Customers want to carry a small temperature logger near an ROV's cameras. It is self-contained, 45 x 20 x 30 mm, wrapped in thin foam, and must stay in contact with the sea water. Design a hood that keeps it against the port side of the camera head's metal box.

Datum: the middle of the mounting area on that flat side. The box has two M5 threads, 20 mm above and 20 mm below the datum, 10 mm deep. The logger lies level between them, its long side fore and aft, and its 30 mm standing out from the box. Screws of 16 mm with 10 mm washers are in stock. The hood must drain when the vehicle is lifted out, and comes off with a hex key. Apart from knocks it carries no load. Twelve a year.

The hood is a light shell with two deep screw posts, wanted twelve times a year. Nylon powder printing makes that in PA12 without a tool, and PA12 does not corrode.

It is 60 mm long, 64 mm high and 42 mm deep, with 3 mm walls. The posts are 16 mm across, 40 mm apart, so 24 mm stays free between them for the 20 mm logger and its foam. The inside is 54 mm long and 39 mm deep.

Each post is counterbored to 11 mm, down to 6 mm from the box. The 16 mm screw clamps only that short, solid foot, not the thin shell, and with its washer reaches 9 mm into the thread. Two 6 mm holes in one end wall, 26.5 mm above and below the middle, let water in and air out, and drain the hood again. They cut 0.5 mm into the inner floor and top, and run on through the inner corner's radius, so that no lip holds water back. With the holes at 24 mm, the lower one's edge would lie 2 mm above the floor, and about 4 ml of water would stay behind. The outer edges are rounded so that leads do not catch.

The part in FreeCAD (millimetres):

```python
"""Pan cover. The dark hood on the box's port side; it floods.
The origin is the datum on the box: x aft, y up, z out from the box. DOWN and STARBOARD here only mean -z and -x."""

import FreeCAD as App
import Part
from FreeCAD import Vector

DOWN = Vector(0, 0, -1)
STARBOARD = Vector(-1, 0, 0)
SIDES = (1, -1)


def rounded_box(length, height, depth, radius):
    """A box standing on z = 0 about the z axis, its upright edges rounded."""
    box = Part.makeBox(length, height, depth, Vector(-length / 2, -height / 2, 0))
    upright = [e for e in box.Edges if abs(e.CenterOfMass.z - depth / 2) < 0.01]
    return box.makeFillet(radius, upright)


def bores(points, along, d, depth):
    """What the holes take away."""
    return [Part.makeCylinder(d / 2, depth, Vector(*p), along) for p in points]


def level(points, z):
    return [(x, y, z) for x, y in points]


PAN_COVER = (60, 64, 42)
PAN_COVER_BOLT = 20
PAN_COVER_SEAT = 6

length, height, depth = PAN_COVER
bolts = [(0, s * PAN_COVER_BOLT) for s in SIDES]

cover = rounded_box(length, height, depth, 4)
cover = cover.makeFillet(3, [e for e in cover.Edges if e.CenterOfMass.z > depth - 0.01])
cover = cover.cut(rounded_box(length - 6, height - 6, depth - 3, 2))
posts = [Part.makeCylinder(8, depth - 1, Vector(*p)) for p in level(bolts, 0)]
cover = cover.fuse(posts).removeSplitter()
cover = cover.cut(bores(level(bolts, depth), DOWN, 11, depth - PAN_COVER_SEAT) + bores(level(bolts, depth), DOWN, 5.5, depth)
                  + bores([(length / 2 + 1, s * (height / 2 - 5.5), depth / 2) for s in SIDES], STARBOARD, 6, 7))  # the last two cut 0.5 into floor and top, to drain it

result = cover.removeSplitter()
Part.show(result)
```
